The rider sets a scooter's bar height by pushing in a sprung catch with a thumb and sliding one tube in another. Design that catch.

All distances are from the tubes' common axis, outward along the catch. A guide bore, at least 10.7 mm wide, has its floor 7.6 mm behind the axis. The inner tube has a round bore of 10.2 mm radius, and its wall ends in a flat at 12 mm; the hole through it is 7.2 mm. The outer tube's wall runs from 14.3 to 15.9 mm, with 7.3 mm holes. A spring of 7.5 mm outside diameter and 0.6 mm wire stands on the floor and wants a fitted length of 14.8 mm.

If the clamp above is left loose, the catch alone holds 1,000 N along the tubes. It must not fall out of the inner tube, and wet thumbs will use it daily. We make 50,000 scooters a year, with one each.

The catch is a stepped pin, 17.5 mm long. A 7 mm nose passes both walls and stands 2.3 mm proud of the outer tube, where a thumb finds it; its tip is tapered to enter the holes.

Under 1,000 N the nose shears at 1,000 / 38.5 = 26 MPa. Taken as a cantilever over the 4 mm between the walls' centres, it bends to about 119 MPa, which suits plain cold-heading steel C10C.

A flange 10.5 mm wide and 1.5 mm thick stops against the inner tube's round bore, so the catch can't leave. The spring pushes on its back, 7.2 mm from the axis. Inside the spring a 5.6 mm tail, 6.5 mm long, keeps it straight and meets the floor after 8.3 mm. Freeing the outer tube takes only 3.9 mm.

The shape is cold headed: first the tail is extruded, then the flange upset. Nickel plating stands up to wet hands.

The model, in CadQuery:

```python
"""Height button."""

import cadquery as cq

BUTTON_D = 7
BUTTON_TIP = 18.2
BUTTON_FLANGE = 10.5
BUTTON_SEAT = 8.7
BUTTON_TAIL = 6.5


def turned(*points, radius=0):
    """A solid about z from its (r, z) outline."""
    outline = cq.Sketch().polygon([*points, points[0]])
    if radius:
        outline = outline.vertices("not <X").fillet(radius).reset()
    return cq.Workplane("XZ").placeSketch(outline).revolve(360, (0, 0, 0), (0, 1, 0))


def button_outline():
    r, flange, back = BUTTON_D / 2, BUTTON_FLANGE / 2, BUTTON_SEAT - 1.5
    return [
        (0, back - BUTTON_TAIL),
        (2.8, back - BUTTON_TAIL),
        (2.8, back),
        (flange, back),
        (flange, BUTTON_SEAT),
        (r, BUTTON_SEAT),
        (r, BUTTON_TIP - 1.3),
        (r - 1.5, BUTTON_TIP),
        (0, BUTTON_TIP),
    ]


result = turned(*button_outline(), radius=0.3)
```
